One side wall of a walking leg's hip frame, carrying one end of the thigh's shaft. Datum: thigh axis in the wall's inner face; x outboard, z up; the wall lies outside that face.

- Bearing NJ 202 (15 × 35 × 11), up to 4.4 kN, with a 35 × 5 seal inboard of it. Room inward: 12 mm. All six walls are drilled alike: three carry the angle sensor, whose 6 mm shaft passes through the wall; the other three carry the terminal box and the switches, and a rubber plug for a 12 mm hole shuts the sensor's passage.
- Sensor cover outside: three M3 on a 42 circle, one straight below.
- Base and top plates, x ±50, meet the wall at z = −176 and +58: M5 at x = ±38, 5 mm outside the inner face; a 4 mm dowel at x = 0 below.
- Cross tube, bore 34, at z = −71: three M4 on a 43 circle, one below.
- Cables: 18 mm at (0, 36); terminal box M4 at (16, 24) and (16, 48).
- M5 × 0.5 switches: (−24, ±34), (17, −140).

Six a year, dusty ground.

The wall is a plate with one demanding feature, the bearing seat. I mill it from 6061-T6 from the inner face, so that seat and hole pattern share a set-up.

Ten millimetres is enough for M5 threads in the ends but not for an 11 mm bearing and its seal. A 46 mm boss therefore stands 10 mm inward. The seat is 17 mm deep, 10 in the boss and 7 in the plate, and supports the bearing over its full width: 4,400 / (35 × 11) = 11 MPa.

Three millimetres of plate remain behind the bearing, with a 12 mm passage for the sensor's shaft or the plug. A shallow 30 mm relief keeps the shoulder off the inner ring.

The M3 threads are 6.5 mm deep and stay 2 mm outside the seat. The end threads run 13 mm deep. A rounded window, 40 × 42 mm, lies low on the inboard side.

The part in OpenSCAD (millimetres):

```openscad
// Right hip plate.

$fn = 96;
eps = 0.01;

KNEE_Z = 600;
ROD_Z = 460;
LEAD_IN = 0.5;
TIGHT = 0.01;
REAM_SHORT = 0.5;  // a reamer stops so far short of the drill's point
PITCH = [[3, 0.5], [5, 0.8]];
CLEAR_M4 = 4.5;
SWITCH_THREAD = 5;
PULLEY_HEIGHT = 24;
PULLEY_Z = 390;
BOX_SCREW = 12;
HIP_LENGTH = 100;
HIP_PLATE = 10;
HIP_END = 12;
REBATE = 2;
BASE_Z = PULLEY_Z + PULLEY_HEIGHT + HIP_END;  // upper faces
TOP_Z = 668;
HIP_SCREWS = 76;
BARREL_Z = 529;
BARREL_BORE = 34;
BARREL_PCD = 43;
OPENING = [40, 42, 12];  // width, height, corner radius
OPENING_AT = [-21, 466];
CABLE_HOLE = 18;
CABLE_Z = 636;
HIP_BOX_X = 16;
LIFT_BEARING = 35;  // outside diameter
LIFT_BOSS = [46, 10];
HIP_DOWEL = 4;
LIFT_SWITCH = [-24, 34];
SEAT_DEPTH = 7;
COVER_PCD = 42;
COVER_TAP = 6.5;
POT_PASSAGE = 12;
INNER_SWITCH_X = 17;
BOTH = [-1, 1];

low = BASE_Z - REBATE - KNEE_Z;
high = TOP_Z - HIP_END + REBATE - KNEE_Z;
through = HIP_PLATE + eps;

// A place on the inner face, with z pointing out of the plate.
module inner(x, z) {
    translate([x, 0, z - KNEE_Z]) rotate([-90, 0, 0]) children();
}

module on_circle(d, count = 4, start = 0) {
    for (k = [0 : count - 1])
        rotate(start + 360 / count * k) translate([d / 2, 0, 0]) children();
}

module drill(d, depth) {
    translate([0, 0, -depth]) cylinder(d = d, h = depth + eps);
}

// A reamed or bored hole with its lead-in.
module seat(d, depth) {
    drill(d, depth);
    translate([0, 0, -LEAD_IN - 0.1])
        cylinder(r1 = d / 2 - 0.1, r2 = d / 2 + LEAD_IN + eps, h = LEAD_IN + 0.1 + eps);
}

// A seat whose shoulder touches the outer ring only, with a hole in its floor.
module bearing_seat(outside, depth, wall, hole) {
    seat(outside, depth);
    drill(round(outside) - 5, depth + 0.5);
    drill(hole, wall);
}

// A blind thread, with its core hole two pitches deeper.
module tap(d, depth) {
    pitch = lookup(d, PITCH);
    drill(d, depth);
    drill(d - pitch, depth + 2 * pitch);
}

// A reamed hole, with its drilled core and the drill's point beyond it.
module blind_ream(d, depth) {
    core = d - 0.3;
    drill(d, depth);
    hull() {
        drill(core, depth + REAM_SHORT);
        translate([0, 0, -depth - REAM_SHORT - 0.3 * core])
            cylinder(r1 = 0, r2 = core / 2, h = 0.3 * core);
    }
}

module plate() {
    rotate([90, 0, 0]) linear_extrude(HIP_PLATE) difference() {
        translate([-HIP_LENGTH / 2, low]) square([HIP_LENGTH, high - low]);
        translate([OPENING_AT[0], OPENING_AT[1] - KNEE_Z])
            offset(r = OPENING[2])
                square([OPENING[0] - 2 * OPENING[2], OPENING[1] - 2 * OPENING[2]], center = true);
    }
}

difference() {
    union() {
        plate();
        // it holds the bearing over its whole width, and the seal in front of it
        inner(0, KNEE_Z) translate([0, 0, -1]) cylinder(d = LIFT_BOSS[0], h = LIFT_BOSS[1] + 1);
    }

    // lift bearing and its cover's screws
    inner(0, KNEE_Z) translate([0, 0, LIFT_BOSS[1]])
        bearing_seat(LIFT_BEARING - TIGHT, LIFT_BOSS[1] + SEAT_DEPTH, LIFT_BOSS[1] + through, POT_PASSAGE);
    translate([0, -HIP_PLATE, 0]) rotate([90, 180, 0])
        on_circle(COVER_PCD, count = 3, start = 90) tap(3, COVER_TAP);

    // barrel
    inner(0, BARREL_Z) {
        drill(BARREL_BORE, through);
        on_circle(BARREL_PCD, count = 3, start = 90) drill(CLEAR_M4, through);
    }

    // cable and box
    inner(0, CABLE_Z) seat(CABLE_HOLE, through);
    for (s = BOTH)
        inner(HIP_BOX_X, CABLE_Z + s * BOX_SCREW) drill(4, through);

    // switches
    for (s = BOTH)
        inner(LIFT_SWITCH[0], KNEE_Z + s * LIFT_SWITCH[1]) drill(SWITCH_THREAD, through);
    inner(INNER_SWITCH_X, ROD_Z) drill(SWITCH_THREAD, through);

    // screws and dowel in the end faces
    for (s = BOTH) {
        translate([s * HIP_SCREWS / 2, -HIP_PLATE / 2, low]) rotate([180, 0, 0]) tap(5, 13);
        translate([s * HIP_SCREWS / 2, -HIP_PLATE / 2, high]) tap(5, 13);
    }
    translate([0, -HIP_PLATE / 2, low]) rotate([180, 0, 0]) blind_ream(HIP_DOWEL, 12);
}
```
